Running in a 19 mm bore, this part takes the push of a spring, 104 to 133 N, at times boosted by air at up to 6 bar behind it, and passes it to a small wedge; air at up to 6 bar on its front, with none behind, drives it back. Depths count from the bore's open end: a stop ring, 17 mm inside, stands at 5.5, the bore's floor at 18.5, and a 10.5 mm tunnel leads on from the floor; the stroke between the stops is 8 mm, the spring is 16.5 mm outside, and the seal is a 16 × 1.5 O-ring. The wedge's foot is 6.5 mm high and 1.5 long on a neck 2.5 high, drops in from the side with its back 3 mm past the floor when the piston rests there, and must float sideways yet be pulled back; the boosted push stays near 300 N, for five million greased strokes and 4,000 pieces a year.

Loads are light and the strokes many, so 6061-T6 aluminium is enough, hard anodised for wear. It is turned, and the slot and air passages are then milled.

The stops and stroke leave 18.5 − 5.5 − 8 = 5 mm of length. Into that go a 2 mm seal groove and, at the back, a pocket 17 mm across and 0.8 mm deep that centres the spring. The groove's 16.35 mm root squeezes the 1.5 mm cord by 12%, enough to seal without much drag.

A 9 mm boss reaches 6 mm into the tunnel and carries a T-slot, 6.7 × 1.6 mm with a 4.5 mm mouth. The slot is open at both ends, so the foot drops in from the side and can float, and its lips pull the wedge back.

With the face flat on the bore's floor, air could reach only the middle. Two chases, 0.4 mm deep, lead it outward.

CAD program (build123d, mm):

```python
"""Piston. z counts from its back, which lies 13.5 deep in the bore when the piston rests on the floor, toward the wedge."""

from build123d import *

EDGE, SINK = 0.3, 0.2  # chamfers on the front and back rims
BORE_D, BORE_DEEP = 19, 18.5
CAP_SPIGOT = 5.5
CAP_BORE = 17
STROKE = 8
PISTON_D, PISTON_L = BORE_D - 0.1, BORE_DEEP - CAP_SPIGOT - STROKE
GROOVE_D = 16.35
GROOVE_W = 2
FRONT_LAND = 1.2
POCKET_DEEP = 0.8
BOSS_D, BOSS_L = 9, 6
TEE_W, TEE_H, TEE_FLOOR, TEE_MOUTH = 6.7, 1.6, 3, 4.5
CHASE_W, CHASE_DEEP, CHASE_PITCH = 3.175, 0.4, 12.5
UP = (Align.CENTER, Align.CENTER, Align.MIN)
DOWN = (Align.CENTER, Align.CENTER, Align.MAX)

r, groove = PISTON_D / 2, PISTON_L - FRONT_LAND
with BuildPart() as piston:
    with BuildSketch(Plane.XZ):
        Polygon((0, 0), (r - SINK, 0), (r, SINK), (r, groove - GROOVE_W), (GROOVE_D / 2, groove - GROOVE_W), (GROOVE_D / 2, groove),
                (r, groove), (r, PISTON_L - EDGE), (r - EDGE, PISTON_L), (0, PISTON_L), align=None)
    revolve(axis=Axis.Z)
    with Locations((0, 0, PISTON_L)), GridLocations(0, CHASE_PITCH, 1, 2):  # they let air under the closed piston
        Box(PISTON_D, CHASE_W, CHASE_DEEP, align=DOWN, mode=Mode.SUBTRACT)
    Cylinder(BOSS_D / 2, PISTON_L + BOSS_L, align=UP)
    Cylinder(CAP_BORE / 2, POCKET_DEEP, align=UP, mode=Mode.SUBTRACT)  # spring seat
    with Locations((0, 0, PISTON_L + TEE_FLOOR)):  # T-slot: the wedge drops into it from the side, and floats there
        Box(PISTON_D, TEE_W, TEE_H, align=UP, mode=Mode.SUBTRACT)
        Box(PISTON_D, TEE_MOUTH, BOSS_L, align=UP, mode=Mode.SUBTRACT)

result = piston.part
```
